This plate places every station in the lower half of a stamping die. Datum: plan centre and top face, y along the strip. It lies on a 140 x 310 backing plate; springs round the guide posts limit it to x ±78.
- Inserts, 18 deep in the plate, 26 wide, corners R2, 0.003 play a side: y 74/120, -44/58, -88/-48.
- Anvil, 87.8 x 9.8 x 6, flush, centre (0,65), loaded 3 kN: M4 screws x ±38, 3.005 dowels x ±31.
- Ball bushes 27.97, bonded in with retaining compound that cures with their guide pins in them: (±49,120/-100).
- M8 screws from below (±58,0/±70/±142); 8.01 dowels from above (±58,50/-54), within 0.01.
- Strip guides, M4: (-17,138/89/46/4/-20/-113/-143), (17,138/89/46/4/-20/-92/-123/-148).
- Their 3.005 dowels: (-17,127/149/76/99/14/36/-46/-100/-136/-150), (17,127/149/76/99/14/36/-44/-68/-130/-141).
- Lifters, heads stopping 8 below the face: 4.47, head 6, (8.5,-104/-144); 11.97, head 14, (0,131).
Guides and anvil come off for every sharpening. 180 strokes a minute, light oil. 20 a year.

Everything here is about position, and about keeping it while lifters run in the plate and parts come in and out. I use D2 at 60 HRC, 140 x 310 x 18 mm. It is milled and tapped soft, because threads cannot be tapped at that hardness, then hardened and ground. The 8.025 mm dowel holes are jig-ground, and the wire cuts the other locating openings from them in one holding.

The three insert windows go right through, so the wire can pass and the inserts rest on the backing plate. The anvil's pocket is only 6 mm deep, which leaves 12 mm of steel under the coining force.

These three are the plate's only windows. One that no part of the die sits in or passes through would only gather oil and dirt.

Guide and anvil dowels slip into 3.01 mm openings. In each pair one opening is a slot, 3.5 mm long and pointing at the other, so a small error in spacing cannot jam the part.

Lifter bores are narrow for the top 8 mm and wider below; the step stops the heads. The bush bores are 28 mm, 0.03 mm over the bushes.

The part in build123d (millimetres):

```python
"""Die plate, with z = 0 on its underside: the brief's datum, the top face, is at z = 18."""

from build123d import *

def pairs(x, *ys):
    """Places on both sides of the strip."""
    return [(side * x, y) for y in ys for side in (-1, 1)]


CORE = {3: 2.5, 4: 3.3, 5: 4.2, 8: 6.8, 12: 10.2, 20: 18.5}
BREAK = 0.3  # on the plates' edges
PLATE_W, PLATE_L = 140, 310
DIE_T = 18
PLATE_SCREWS, DOWELS = pairs(58, 142, 70, 0, -70, -142), pairs(58, 50, -54)
DOWEL_SLIP = 8.025
PINS = pairs(49, 120, -100)
INNER_BUSH_D = 28
FEED = 8
CARRIER_X = 8.5
SENSE_Y = 12 * FEED
TIP_X, TAB_Y = -9, -4.5 * FEED  # the tab punch cuts the strip's left edge back to the tabs' tips
PILOTS = [(CARRIER_X, n * FEED) for n in (13, 5, 0, -3, -13, -18)]
SENSOR = (CARRIER_X, SENSE_Y)
BARREL_X = (0.8, 6.2)
PUNCHES = {  # station, and half the section as (x, half width), from the side of the heel
    "Coining punch": (8 * FEED, [(0.5, 2), (4, 2)]),
    "Link punch": (6.5 * FEED, [(7, 3.2), (6, 3.2), (6, 0.6), (4.2, 0.6)]),
    "Wing punch": (3.5 * FEED, [(4.5, 3.2), (3.5, 3.2), (3.5, 1.2), (0.7, 1.2)]),
    "Neck punch": (1.5 * FEED, [(1, 3.2), (-0.5, 3.2), (-0.5, 1.8), (-2.3, 1.8)]),
    "Tab punch": (TAB_Y, [(-10.3, 4.2), (TIP_X, 4.2), (TIP_X, 3.2), (-8.4, 2.6), (-2, 2.6)]),
    "Prebend punch": (-7 * FEED, [(x, 3) for x in BARREL_X]),
    "Bend punch": (-10 * FEED, [(x, 3) for x in BARREL_X]),
}
INSERT_W = 26
INSERT_R = 2
INSERTS = {"Piercing insert": (74, 120), "Trimming insert": (-44, 58), "Forming insert": (-88, -48)}
ANVIL_Y, ANVIL_L, ANVIL_W, ANVIL_T, ANVIL_R = 65, 88, 10, 6, 3.5
ANVIL_SCREWS = pairs(38, ANVIL_Y)
ANVIL_DOWELS = pairs(31, ANVIL_Y)
EJECTORS = [(x, PUNCHES["Bend punch"][0]) for x in (-2, CARRIER_X)]  # lifters that push the barrel out of the U by both ends
LIFTERS = [SENSOR, *PILOTS[1:], (-6, 80), (-6, 40), (-6, 0), (CARRIER_X, -62), *EJECTORS]  # hollow, for the pins that dip into them
LIFTER_D = 4.5
LIFTER_GUIDE = 8
ENTRY_LIFTER = (0, 131)
ENTRY_D = 12
ENTRY_HEAD_D = 14
GUIDE_SCREW_X = 17
GUIDE_END = 180
SUPPORT_Y = 169
SMALL_SLIP = 3.01
SMALL_SLOT = 3.5  # of each pair, one stands in a slot that points at the other
GUIDE_THREAD = 10
GUIDES = {
    "Entry guide left": (-1, 120, GUIDE_END, -1.5, (138, SUPPORT_Y), (127, 149)),
    "Entry guide right": (1, 120, GUIDE_END, 1.5, (138,), (127, 149, SUPPORT_Y)),
    "Pilot guide left": (-1, 71, 106, -1.5, (89,), (76, 99)),
    "Pilot guide right": (1, 71, 106, 1.5, (89,), (76, 99)),
    "Trim guide left": (-1, -9, 59, -1.5, (46, 4), (14, 36)),
    "Trim guide right": (1, -9, 59, 1.5, (46, 4), (14, 36)),
    "Form guide left": (-1, -122, -9.5, 0.5, (-20, -113), (-46, -100)),
    "Form guide right": (1, -100, -9.5, 6.5, (-20, -92), (-44, -68)),
    "Exit guide left": (-1, -GUIDE_END, -131, 0.5, (-143,), (-136, -150, -SUPPORT_Y)),
    "Exit guide right": (1, -GUIDE_END, -117, 6.5, (-123, -148, -SUPPORT_Y), (-130, -141)),
}
GUIDE_SCREWS = [(g[0] * GUIDE_SCREW_X, y) for g in GUIDES.values() for y in g[4] if abs(y) < PLATE_L / 2]
GUIDE_DOWELS = {(g[0] * GUIDE_SCREW_X, y): name for name, g in GUIDES.items() for y in g[5] if abs(y) < PLATE_L / 2}
GUIDE_SLOTS = [(g[0] * GUIDE_SCREW_X, g[5][0]) for g in GUIDES.values()]
GUIDE_HOLES = [place for place in GUIDE_DOWELS if place not in GUIDE_SLOTS]
STRIPPER_INSERTS = {"Piercing stripper insert": (88, 122), "Trimming stripper insert": (-45, 74)}
STRIPPER_INSERT_W = 28
ON_FLOOR = (Align.CENTER, Align.CENTER, Align.MIN)


def holes(places, d, z0, z1):
    with Locations(*[(x, y, min(z0, z1)) for x, y in places]):
        Cylinder(d / 2, abs(z1 - z0), align=ON_FLOOR, mode=Mode.SUBTRACT)


def patch(x0, x1, y0, y1, grow=0, r=0):
    """A rectangle's corners as (x, y, radius)."""
    return [(x0 - grow, y0 - grow, r), (x1 + grow, y0 - grow, r), (x1 + grow, y1 + grow, r), (x0 - grow, y1 + grow, r)]


def outline(corners):
    """A face from corners (x, y, radius)."""
    with BuildSketch() as sketch:
        with BuildLine():
            Polyline([corner[:2] for corner in corners], close=True)
        make_face()
        for x, y, r in corners:
            if r:
                fillet(sketch.vertices().sort_by_distance((x, y, 0))[0], r)
    face = sketch.face()
    return face if face.normal_at().Z > 0 else -face


def window(name, grow=0):
    """The opening for an insert, in die plate or stripper."""
    width, ends = (INSERT_W, INSERTS[name]) if name in INSERTS else (STRIPPER_INSERT_W, STRIPPER_INSERTS[name])
    return patch(-width / 2, width / 2, *ends, grow, INSERT_R)


def insert_at(place, inserts):
    return next((name for name, (y0, y1) in inserts.items() if y0 < place[1] < y1), None)


def within(name, places, inserts=INSERTS):
    """The places that lie in an insert, or with None in the plate itself."""
    return [place for place in places if insert_at(place, inserts) == name]


def plate_outline():
    with BuildSketch() as sketch:
        Rectangle(PLATE_W, PLATE_L)
        chamfer(sketch.vertices(), BREAK)
    return sketch.face()


def plate_blank(thickness):
    with BuildPart() as plate:
        extrude(plate_outline(), thickness)
        levels = plate.edges().group_by(Axis.Z)
        chamfer(levels[0] + levels[-1], BREAK)
    return plate.part


def lifter_holes(name):
    holes(within(name, LIFTERS), LIFTER_D, 0, DIE_T)
    holes(within(name, LIFTERS), CORE[8], 0, DIE_T - LIFTER_GUIDE)


def dowel_slot(x, y, width, length):
    return patch(x - width / 2, x + width / 2, y - length / 2, y + length / 2, r=1)


ANVIL_BOX = (-ANVIL_L / 2, ANVIL_L / 2, ANVIL_Y - ANVIL_W / 2, ANVIL_Y + ANVIL_W / 2)
ANVIL_POCKET = patch(*ANVIL_BOX, 0, ANVIL_R)
DOWEL_SLOTS = [dowel_slot(*place, SMALL_SLIP, SMALL_SLOT) for place in GUIDE_SLOTS] + [dowel_slot(*ANVIL_DOWELS[0], SMALL_SLOT, SMALL_SLIP)]

with BuildPart() as plate:
    add(plate_blank(DIE_T))
    extrude([outline(window(name)) for name in INSERTS], DIE_T, mode=Mode.SUBTRACT)
    extrude(Pos(0, 0, DIE_T) * outline(ANVIL_POCKET), -ANVIL_T, mode=Mode.SUBTRACT)
    holes(PINS, INNER_BUSH_D, 0, DIE_T)
    holes(PLATE_SCREWS, 8, 0, DIE_T)
    holes(DOWELS, DOWEL_SLIP, 0, DIE_T)
    holes(GUIDE_SCREWS, CORE[4], 0, DIE_T)
    holes(GUIDE_SCREWS, 4, DIE_T - GUIDE_THREAD, DIE_T)
    holes(ANVIL_SCREWS, 4, 0, DIE_T)
    holes(GUIDE_HOLES + ANVIL_DOWELS[1:], SMALL_SLIP, 0, DIE_T)
    extrude([outline(slot) for slot in DOWEL_SLOTS], DIE_T, mode=Mode.SUBTRACT)
    holes([ENTRY_LIFTER], ENTRY_D, 0, DIE_T)
    holes([ENTRY_LIFTER], ENTRY_HEAD_D + 1, 0, DIE_T - LIFTER_GUIDE)
    lifter_holes(None)

result = plate.part
```
